Between a robot's last gear unit and its tool flange sits an adapter, because their screw circles differ; 120 are made a year. Measured forward from the gear's output face, which is 45 mm across with eight M3 threads on a 34 mm circle from 0° and a 3 mm dowel hole at 22.5°, the fixed gear case ends 3 mm behind, and at most 8 mm may lie ahead before the flange. The flange is 57 mm across and 3 mm thick at its rim, with a 20 mm bore right through it, eight 3.4 mm holes on a 50 mm circle from 22.5° and a 3 mm dowel hole at 0°. Peak torque is 12 N m, and the tool's position must follow the gear's exactly.

The adapter needs two pilots true to each other, so it is turned from 6061-T6, and the holes follow on the mill. A 45.04 mm recess, 2 mm deep, fits over the gear's output. A 19.96 mm boss, 3 mm high, centres the flange.

The body is 6 mm thick. Counterbores of 3.2 mm sink the M3 heads below the flange and leave 2.8 mm under them. At peak torque each of these screws carries 12 / 0.017 / 8 = 88 N.

The rim beside the recess is 8 mm deep. That gives the flange's M3 screws a long thread in aluminium, and it still passes the fixed case by 1 mm.

Each side has one 3 mm dowel, pressed in here. Pilots and dowel holes lie within 0.02 mm, because they meet their mates at the same time.

The part in FreeCAD (millimetres):

```python
"""Output hub."""

import math
import FreeCAD as App
import Part
from FreeCAD import Vector

CLEAR = {3: 3.4}
LEAD_IN = 0.5  # chamfer on turned edges
PILOT_PLAY = 0.04
DOWEL_GRIP = 0.03  # the hole that keeps a pin is reamed this much under
SPOT_CLEAR = 4  # each hole's cut starts this much above its level


def polar(r, angle):
    return r * math.cos(math.radians(angle)), r * math.sin(math.radians(angle))


def ring(pcd, count, start=0):
    return [polar(pcd / 2, start + 360 * k / count) for k in range(count)]


def bore(level, points, d, depth):
    """Cutters for a group of holes that go down from their level."""
    return [Part.makeCylinder(d / 2, depth + SPOT_CLEAR, Vector(x, y, level - depth)) for x, y in points]


GEAR_OUT = 45
GEAR_OUT_PCD = 34
GEAR_OUT_COUNT = 8
GEAR_OUT_M = 3
PILOT = 2  # how deep an output sits in the part that it drives

OUTPUT_HUB_T = 6
TOOL_RECESS = 20
TOOL_RIM = 57
TOOL_RIM_PCD = 50

pilot_r = (GEAR_OUT + PILOT_PLAY) / 2
rim_r = TOOL_RIM / 2
recess_r = (TOOL_RECESS - PILOT_PLAY) / 2
top = OUTPUT_HUB_T + 3

# A turned section of (radius, z) with its outer corners broken.
OUTPUT_HUB = [
    (0, 0),
    (pilot_r, 0),
    (pilot_r, -PILOT + LEAD_IN),
    (pilot_r + LEAD_IN, -PILOT),
    (rim_r - LEAD_IN, -PILOT),
    (rim_r, -PILOT + LEAD_IN),
    (rim_r, OUTPUT_HUB_T - LEAD_IN),
    (rim_r - LEAD_IN, OUTPUT_HUB_T),
    (recess_r, OUTPUT_HUB_T),
    (recess_r, top - LEAD_IN),
    (recess_r - LEAD_IN, top),
    (0, top),
]
section = [Vector(r, 0, z) for r, z in OUTPUT_HUB]
hub = Part.Face(Part.makePolygon(section + section[:1])).revolve(Vector(0, 0, 0), Vector(0, 0, 1), 360)

output_ring = ring(GEAR_OUT_PCD, GEAR_OUT_COUNT)
sunk = bore(OUTPUT_HUB_T, output_ring, 6.2, 3.2)
output = bore(OUTPUT_HUB_T - 3.2, output_ring, CLEAR[3], OUTPUT_HUB_T - 3.2 + 1)
# An output's dowel is pressed into the driven part on the bench and slides into the reducer,
# so that no press works through its bearing.
output_dowel = bore(OUTPUT_HUB_T, ring(GEAR_OUT_PCD, 1, 180 / GEAR_OUT_COUNT), GEAR_OUT_M - DOWEL_GRIP, OUTPUT_HUB_T + 1)
flange_dowel = bore(OUTPUT_HUB_T, ring(TOOL_RIM_PCD, 1), 3 - DOWEL_GRIP, OUTPUT_HUB_T + PILOT + 1)
flange = bore(OUTPUT_HUB_T, ring(TOOL_RIM_PCD, 8, 22.5), 3, OUTPUT_HUB_T + PILOT + 1)

for hole in sunk + output + output_dowel + flange_dowel + flange:
    hub = hub.cut(hole)

result = hub.removeSplitter()
Part.show(result)
```
